The block marks the index on a hardened ring that may not be drilled. It must fit anywhere round the ring and hold 7 N m about its axis.

Sizes from the ring's axis and end face:
- Hub 75.8 mm diameter; rib 86.1 to 97.9 mm diameter, 8.5 mm high.
- Fixed parts begin at 62 mm radius.
- A sprung half-ball nose, 7.44 mm across, points inward 13 mm from the end face. Free, its tip reaches 58.2 mm radius with its screwed sleeve at the stop, and 58.7 mm as set, 0.5 mm back. Free, it presses with 37 N, and with 9.9 N more per millimetre pushed back.
- An M6 screw parallel to the axis, 54.7 mm out and 5.5 mm to the left of the index line (seen from the screw's head, outward up), clamps a 10 mm spacer on a face 17 mm from the end face and reaches 5.5 mm in.

At the index the nose must hold 1.5 N m. The ring arrives from both sides, greased. Yearly need: 200.

With no drilling allowed, the rib is the only grip. A ring sector with a 6 mm groove slides over it, and two M5 set screws through the outer jaw pinch it. At about 3 kN each they hold 55 N m.

The crest is at 61 mm, 1 mm inside the fixed parts. A 120° recess lets the nose sink 1.1 mm and seat with about 53 N at full reach, which holds 53 × tan 30° × 0.061 = 1.9 N m before friction. As set, 0.5 mm back, it seats with 48 N and holds 1.7 N m; more than 1 mm back from the stop it would fall below 1.5 N m. Ramps at both ends drop 2.8 mm, and the ball lands on them with its flank. R6 and R3 blends leave the nose no edge to strike.

Contact pressure is above 2 GPa, so I use 16MnCr5, milled from bar, with only the track case-hardened to 60 HRC.

The M6 hole is flat-bottomed at 8.5 mm, which leaves 1 mm before the set screw's thread.

The part in CadQuery (millimetres):

```python
"""Block. X runs along the ring's axis from the face that carries the spacer; the ring's end face is at X = -17.
Z points outward from the ring's axis, along the index line."""

import cadquery as cq
from math import acos, cos, degrees, radians, sin, sqrt, tan

LEAD_IN = 0.3  # chamfer where a piece enters
ROOT_R = 0.5
SEAT_R, GROOVE_R0, GROOVE_R1, CREST_R = 38, 43, 49, 61  # for the host's hub of 75.8 and rib of 86.1 to 97.9
RIM_W, HUB_PROUD, GROOVE_DEPTH = 16, 1, 8
FLANK, FLANK_APEX, CREST_CORNER = 15, 6, 1.5
TRACK = 4  # the plunger runs this far behind the face
RAMP, RAMP_Y, RAMP_RUNOUT = 35, 8, 3
RECESS_D, RECESS_ANGLE = 7.5, 120  # across its blend
RAMP_BLEND, RECESS_BLEND = 6, 3  # the nose meets no edge: 3 GPa at most, on 60 HRC
SET_D, SET_Y = 5, 7.5
SET_X = -RIM_W + GROOVE_DEPTH / 2
FLAG_Y, FLAG_Z = -5.5, 54.7
FLAG_D = 6
FLAG_TAPPED = 7
FLAG_DRILL, FLAG_DRILLED = 5, 8.5  # flat-bottomed and blind: 1 of steel stays before the set screw's thread
RAMP_R = RAMP_Y * sin(radians(RAMP)) + sqrt(CREST_R**2 - RAMP_Y**2) * cos(radians(RAMP))  # the ramp's plane from the ring's axis
BLEND_ARC = degrees(acos((RAMP_R - RAMP_BLEND) / (CREST_R - RAMP_BLEND)))  # from the ramp to the crest
BLEND_CENTRE = (
    0,
    (CREST_R - RAMP_BLEND) * sin(radians(RAMP - BLEND_ARC)),
    (CREST_R - RAMP_BLEND) * cos(radians(RAMP - BLEND_ARC)),
)
RECESS_SLOPE = 90 - RECESS_ANGLE / 2
RECESS_R = RECESS_D / 2 - RECESS_BLEND * tan(radians(RECESS_SLOPE / 2))  # of the cone before it is blended
RECESS_DEPTH = RECESS_R * tan(radians(RECESS_SLOPE))


def block_outline():
    """The block's end view, in Y and Z: a ring sector with its two outer corners cut."""
    half = (2 * CREST_R - FLANK_APEX) * tan(radians(FLANK))
    return (
        cq.Sketch()
        .circle(CREST_R)
        .circle(SEAT_R, mode="s")
        .polygon([(0, FLANK_APEX), (half, 2 * CREST_R), (-half, 2 * CREST_R), (0, FLANK_APEX)], mode="i")
        .vertices(">Y")
        .chamfer(CREST_CORNER)
        .reset()
    )


def ramp_cut():
    """What the cutter takes on its way up one ramp and over the blend."""
    plane = cq.Plane(BLEND_CENTRE, (1, 0, 0), (0, -cos(radians(RAMP)), sin(radians(RAMP))))
    section = (
        cq.Sketch()
        .push([(0, RAMP_BLEND + RIM_W / 2)])
        .rect(2 * (2 * TRACK + RAMP_RUNOUT), RIM_W)
        .reset()
        .vertices()
        .fillet(RAMP_RUNOUT)
        .reset()
    )
    blend = cq.Workplane(plane).placeSketch(section).revolve(BLEND_ARC, (0, 0, 0), (1, 0, 0))
    return cq.Workplane(plane).placeSketch(section).extrude(-RIM_W).union(blend)


outline, ramp = block_outline(), ramp_cut()
block = (
    cq.Workplane("YZ", origin=(-RIM_W - HUB_PROUD, 0, 0))
    .placeSketch(outline)
    .extrude(RIM_W + 2 * HUB_PROUD)
)

# Groove for the ring's rib; the rim is narrower than the hub at both ends
back, floor, out = -RIM_W - HUB_PROUD, GROOVE_DEPTH - RIM_W, CREST_R + 1
cuts = (
    cq.Sketch()
    .polygon([(back, GROOVE_R0), (floor, GROOVE_R0), (floor, GROOVE_R1), (-RIM_W, GROOVE_R1), (-RIM_W, out),
              (back, out), (back, GROOVE_R0)])
    .vertices(">X")
    .fillet(ROOT_R)
    .reset()
    .polygon([(0, GROOVE_R1), (HUB_PROUD, GROOVE_R1), (HUB_PROUD, out), (0, out), (0, GROOVE_R1)])
)
block = block.cut(cq.Workplane("XZ").placeSketch(cuts).revolve(360, (0, 0, 0), (1, 0, 0)))

# A ramp at each end of the plunger's track, blended into the crest
block = block.cut(ramp).cut(ramp.mirror("XZ"))

# Recess for the plunger's nose, with a blended rim
recess = cq.Solid.makeCone(0, RECESS_R, RECESS_DEPTH, cq.Vector(-TRACK, 0, CREST_R - RECESS_DEPTH))
block = block.cut(recess).faces("%CONE").edges("%BSPLINE").fillet(RECESS_BLEND)

# Two M5 through the outer jaw
block = (
    block.copyWorkplane(cq.Workplane("XY", origin=(0, 0, CREST_R)))
    .pushPoints([(SET_X, side * SET_Y) for side in (1, -1)])
    .hole(SET_D, CREST_R - GROOVE_R1 + 2)
)

# M6 for the flag screw
block = (
    block.copyWorkplane(cq.Workplane("YZ"))
    .pushPoints([(FLAG_Y, FLAG_Z)])
    .cskHole(FLAG_D, FLAG_D + 2 * LEAD_IN, 90, FLAG_TAPPED)
    .copyWorkplane(cq.Workplane("YZ"))
    .pushPoints([(FLAG_Y, FLAG_Z)])
    .hole(FLAG_DRILL, FLAG_DRILLED)
)

result = block
```
